Close one end of a steel cabinet under a painting robot, so that fingers stay away from the drive and wiring inside. The motor cables in there carry up to 320 V, and the cabinet's frame is earthed. The opening is 390 mm wide and 406 high. Behind it, at both sides, lie fixed strips whose faces are 2 mm back from the cabinet's outer surface. Measured from the middle of the opening, they have M5 threads at (±179, ±150) and 5 mm pins at (±179, 0), which stand out 5 mm. Trolleys bump into the cabinet, and one technician must be able to take the closure off and put it back alone. Annual need: 200.

The strips lie 2 mm back, so a flat 2 mm sheet ends flush with the frame and gives trolleys no edge to catch. It is laser cut from S235 and painted; no bends are needed, since strips support it along both sides. What still stands out is 3 mm of each pin, the rim of the pull and the heads of the screws, so these should be rounded button heads, 2.75 mm high.

At 386 × 402 mm it leaves a 2 mm gap all round. That takes up the errors of a welded frame and the paint, and is too narrow for a finger. Corners are rounded by 2 mm.

Six holes of 5.5 mm do the fixing. Two go over the pins, which carry the panel's 2.4 kg while the technician puts in the four M5 screws, so no second pair of hands is needed. The half millimetre of play lets all six line up only if the strips are welded on in a jig with the same hole pattern: it takes up 0.25 mm at each hole, less the paint, and a free weld can be out by 1 mm.

The hole pattern is symmetrical, so the panel fits either way up.

With its screws out the panel still lies flush, and the gap round it is too narrow for a finger, so a plain sheet would offer nothing to grip. A cut-out of 24 × 70 mm therefore takes a snap-in recessed pull, whose closed cup keeps fingers out of the cabinet and whose rim stands out 1.5 mm. It sits in the middle, to draw the panel straight off both pins, whichever way up it hangs.

Paint can insulate the panel from the frame, and a chafed motor cable could then make it live. One of the four screws therefore has a serrated contact washer under its head, which cuts through the paint to the steel and raises that head by about 1 mm. This screw goes in without threadlocker, which could insulate it too, and the washer must go back whenever the panel does. From the screw the way to earth runs through its thread, so the frame's designer is asked to keep the M5 threads in the strips free of paint.

CAD program (FreeCAD, mm):

```python
"""Side panel."""

import FreeCAD as App
import Part
from FreeCAD import Vector

CLEAR = {3: 3.4, 4: 4.5, 5: 5.5, 6: 6.6, 8: 9, 10: 11, 12: 13.5}


def corners(u, v, centre=(0, 0)):
    return [(centre[0] + a * u, centre[1] + b * v) for a, b in ((1, 1), (-1, 1), (-1, -1), (1, -1))]


def rounded_plate(width, height, thickness, radius, centre=(0, 0)):
    """A plate on z = 0 with rounded upright edges."""
    plate = Part.makeBox(width, height, thickness, Vector(centre[0] - width / 2, centre[1] - height / 2, 0))
    upright = [e for e in plate.Edges if e.BoundBox.ZLength > thickness / 2]
    return plate.makeFillet(radius, upright)


PULL_W, PULL_H = 24, 70
CAB_Y = 470
CAB_TOP = 608
TOP_T = 12
TUBE = 40
RAIL_H = 20
RAIL_LOW = 150  # underside of the lower rails
OPENING_H = CAB_TOP - TOP_T - RAIL_LOW - 2 * RAIL_H
PANEL_T, PANEL_GAP = 2, 2
STRIP_HOLE = 16
STRIP_PITCH = 300
PANEL_PIN = 5  # an upright panel hangs on two pins while its screws are out
PULL_AT = (0, 0)  # in the middle, so that the panel fits either way up


def panel_holes(side):
    return corners(side / 2 - TUBE - STRIP_HOLE, STRIP_PITCH / 2)


side = CAB_Y

panel = rounded_plate(side - 2 * (TUBE + PANEL_GAP), OPENING_H - 2 * PANEL_GAP, PANEL_T, 2)

pin_x = side / 2 - TUBE - STRIP_HOLE
cuts = [Part.makeCylinder(CLEAR[PANEL_PIN] / 2, PANEL_T, Vector(x, 0, 0)) for x in (-pin_x, pin_x)]
cuts.append(rounded_plate(PULL_W, PULL_H, PANEL_T, 2, PULL_AT))
# one of the screws has a contact washer under its head, to earth the panel
cuts += [Part.makeCylinder(CLEAR[5] / 2, PANEL_T, Vector(x, y, 0)) for x, y in panel_holes(side)]

result = panel.cut(cuts)
Part.show(result)
```
